On a hand pick the thumb presses from above, but the lever to be moved lies in a slot under the handle. This piece carries the press round the handle. Sizes in mm from the handle's axis, v up.

The handle is 19 across here. A notch in its top, 4.5 long, is open down to v = 4.2. The piece turns with the lever about a pivot 57.5 behind it: up 2 and down 5 from the gripping position, which all these sizes describe. At the bottom of the stroke it must land on a fixed steel tang, so the face that lands sits at v = 9.8.

The lever's tenon points down to v = -15.5. It is 4 along the handle and 3 across, and the joint is permanent. On top, a post 4 across stands on a seat at v = 11.9.

The thumb can push 50 N down, or forward at v = 27. Fingers rest close by. 300 a year; washed in water and isopropanol.

A closed ring round the handle keeps the press in line with the tenon. It is cut by laser from 3 mm sheet, which enters the 4.5 mm notch with room for its tilt.

The opening is 20 wide, 0.5 clear of the handle each side. Its bottom lies at v = -12 and still clears the handle by 0.5 when the link is 2 mm up.

The legs are 2.5 wide. A forward push of 50 N bends the pair with 50 x 28.9 / (2 x 2.5 x 3² / 6) = 193 MPa where the straight part ends. That is close to the yield of annealed 304, hence 17-4PH at 860 MPa.

A slot 3.2 wide takes the tenon, which stands 0.5 proud of the sheet on each side and gives the weld a corner. Below it 2.5 mm of steel closes the ring. A seat 0.4 deep centres the post. The lower end is rounded for the fingers.

CAD program (FreeCAD, mm):

```python
"""Cross link. A stirrup that takes the thumb's press round handle and tang, straight down to the lever.

x is v, up from the handle's axis; y runs across the handle and z along it, from the middle of the sheet.
"""

import math
import FreeCAD as App
import Part
from FreeCAD import Vector

SHEET = 3  # thickness of the link and of the lever's tenon
SLOT = SHEET + 0.2
LINK_R = 10
LINK_WALL = 2.5
LINK_TOP = 12.3
LINK_BOTTOM = -18
LINK_TIP_R = 6
LINK_LOW = -12
LINK_CORNER = 2
FOOT_V = -15.5
STUD_SEAT = 0.4
COLLAR_D = 4


def plate(wire, *corners):
    """A sheet of the wire's shape, centred on z = 0, with its corners (x, y, radius) rounded."""
    solid = Part.Face(wire).extrude(Vector(0, 0, SHEET))
    for x, y, radius in corners:
        middle_of_edge = Vector(x, y, 0)
        edges = [e for e in solid.Edges if e.CenterOfMass.distanceToPoint(middle_of_edge) < 1e-3]
        solid = solid.makeFillet(radius, edges)
    return solid


outer, bar = LINK_R + LINK_WALL, LINK_TOP - LINK_WALL
point, shoulder = LINK_BOTTOM - LINK_TIP_R * (math.sqrt(2) - 1), LINK_CORNER + LINK_WALL
middle = LINK_LOW + LINK_R
base = -SHEET / 2

corners = [(LINK_TOP, -outer, shoulder), (LINK_TOP, outer, shoulder), (point + outer, outer, outer),
           (point, 0, LINK_TIP_R), (point + outer, -outer, outer)]
points = [Vector(x, y, base) for x, y, radius in corners]
link = plate(Part.makePolygon(points + points[:1]), *corners)

# window: square at the bar, half round at the low end
low_right = Vector(middle, -LINK_R, base)
top_right = Vector(bar, -LINK_R, base)
top_left = Vector(bar, LINK_R, base)
low_left = Vector(middle, LINK_R, base)
window = plate(
    Part.Wire([
        Part.LineSegment(low_right, top_right).toShape(),
        Part.LineSegment(top_right, top_left).toShape(),
        Part.LineSegment(top_left, low_left).toShape(),
        Part.Arc(low_left, Vector(middle - LINK_R, 0, base), low_right).toShape(),
    ]),
    (bar, -LINK_R, LINK_CORNER), (bar, LINK_R, LINK_CORNER))
link = link.cut(window)

# slot for the lever's tenon
link = link.cut(Part.makeBox(middle - FOOT_V, SLOT, SHEET, Vector(FOOT_V, -SLOT / 2, base)))

# seat for the post
seat = COLLAR_D + SLOT - SHEET
link = link.cut(Part.makeBox(2 * STUD_SEAT, seat, SHEET, Vector(LINK_TOP - STUD_SEAT, -seat / 2, base)))

result = link.removeSplitter()
Part.show(result)
```
